What we need is a small isolator, four to a craft and 200,000 a year, to keep rotor vibration out of a quadcopter's camera.

Each one bridges two parallel plates, both 0.9 mm thick with 2.8 mm between them. The front plate has a closed 1.5 mm hole. The rear plate has a 2.8 mm hole on the same axis, open to one side through a 1.9 mm slot. In front of the front plate a wall stands 1.7 mm to one side of the axis; behind the rear plate another stands 1.9 mm from it.

Camera and bracket hang on the rear plate and weigh 3.4 g. The rotors turn at about 283 Hz in a hover, and the camera should bounce along the isolators' axis at less than half of that. A 2 m fall loads each isolator with some 3 N. It is fitted by hand, with no glue and no separate fasteners.

Half of 283 Hz with 3.4 g on four isolators allows (2π x 141)² x 0.0034 / 4 = 670 N/m each. A solid plug this short would be far stiffer, so the body is a hollow ball, 4 mm across with a 0.5 mm wall, in silicone of 20 Shore A. I estimate 0.5 N/mm, or about 120 Hz, still to be tested.

The closed end has a 1.7 mm waist for the 1.5 mm hole, a 2.3 mm knob with a tapered front, and a 1.1 mm tail to draw it through.

The other end is open, with a 2 mm bore. Its 3 mm neck folds flat to about 1 mm, slips through the 1.9 mm slot and springs out to fill the 2.8 mm hole. A 3.7 mm brim keeps it there in flight and just clears the wall beside it.

Alone, it does not hold the 3 N of a fall when the camera pulls rearward. On the neck's 3.9 mm² that is 0.76 MPa, about the rubber's whole modulus: the neck thins to under 2 mm, and the brim, only 0.45 mm over the hole's edge, follows it through. The waist at the closed end has only 2.3 mm² and bears 1.3 MPa, so the knob can pull through too. Nor does it hold 3 N sideways: on the neck's 0.9 x 2.8 mm that is 1.2 MPa, which squeezes it out through the slot it came in by.

So I ask the front plate's designer for moulded catches that stop the rear plate after 0.5 mm of travel rearward and 0.3 mm sideways. The brims leave too little of that plate to grip, so the catches reach past it on all four sides and hook 0.5 mm over the rear end of the wall that stands behind it round the camera. Rearward, each ball then carries only 0.5 x 0.5 = 0.25 N, which is 0.06 MPa on the neck and 0.11 MPa on the waist. Sideways, the neck's middle stays in the hole, as the slot begins 1 mm from the axis. The ball needs no change for them, but without them it misses the 3 N.

It is compression moulded over a pin with a 3 mm bulb. The 2 mm neck stretches by half to come off.

The part in FreeCAD (millimetres):

```python
"""Camera ball."""

import math
import FreeCAD as App
import Part
from FreeCAD import Vector

RUBBER_GRIP = 0.2  # waists and necks over their holes
PLATE_T = 0.9
BELLY_D, BELLY_L, BALL_WALL, BALL_BORE = 4, 2.8, 0.5, 2
BALL_HOLE, KNOB_D, KNOB_L, TAIL_D, TAIL_L = 1.5, 2.3, 1, 1.1, 2  # the shut end is drawn through the front plate by its tail
EAR_HOLE = BALL_BORE + 2 * BALL_WALL - RUBBER_GRIP
BRIM_D = 3.7
BRIM_T = 0.6


def revolved(wire):
    """The solid that a closed wire in the XZ plane sweeps about the z axis."""
    return Part.Face(wire).revolve(Vector(0, 0, 0), Vector(0, 0, 1), 360)


def ball_belly(wall=0):
    """A flattened ball, or the room that lies this far inside it."""
    middle = BRIM_T + PLATE_T + BELLY_L / 2
    radius, height = BELLY_D / 2 - wall, BELLY_L / 2 - 0.1 - wall
    bottom, top = Vector(0, 0, middle - height), Vector(0, 0, middle + height)
    ellipse = Part.Ellipse(Vector(radius, 0, middle), top, Vector(0, 0, middle))
    lower = Part.ArcOfEllipse(ellipse, -math.pi / 2, 0).toShape()
    upper = Part.ArcOfEllipse(ellipse, 0, math.pi / 2).toShape()
    return revolved(Part.Wire([lower, upper, Part.LineSegment(top, bottom).toShape()]))


def make_camera_ball():  # its open end lies at z = 0
    neck, waist, seat = (EAR_HOLE + RUBBER_GRIP) / 2, (BALL_HOLE + RUBBER_GRIP) / 2, KNOB_D / 2 - 0.1
    low = BRIM_T + PLATE_T
    middle, high = low + BELLY_L / 2, low + BELLY_L
    knob = high + PLATE_T
    points = [
        (0, 0), (BRIM_D / 2, 0), (BRIM_D / 2, BRIM_T), (neck, BRIM_T), (neck, low),
        (neck + 0.15, low), (neck + 0.15, middle), (seat, middle), (seat, high),
        (waist, high), (waist, knob), (KNOB_D / 2, knob), (KNOB_D / 2, knob + 0.3),
        (TAIL_D / 2, knob + KNOB_L), (TAIL_D / 2, knob + KNOB_L + TAIL_L),
        (0, knob + KNOB_L + TAIL_L), (0, 0),
    ]
    ball = revolved(Part.makePolygon([Vector(x, 0, z) for x, z in points]))
    ball = ball.fuse(ball_belly())
    ball = ball.cut(ball_belly(BALL_WALL))
    return ball.cut(Part.makeCylinder(BALL_BORE / 2, middle))


result = make_camera_ball()
Part.show(result)
```
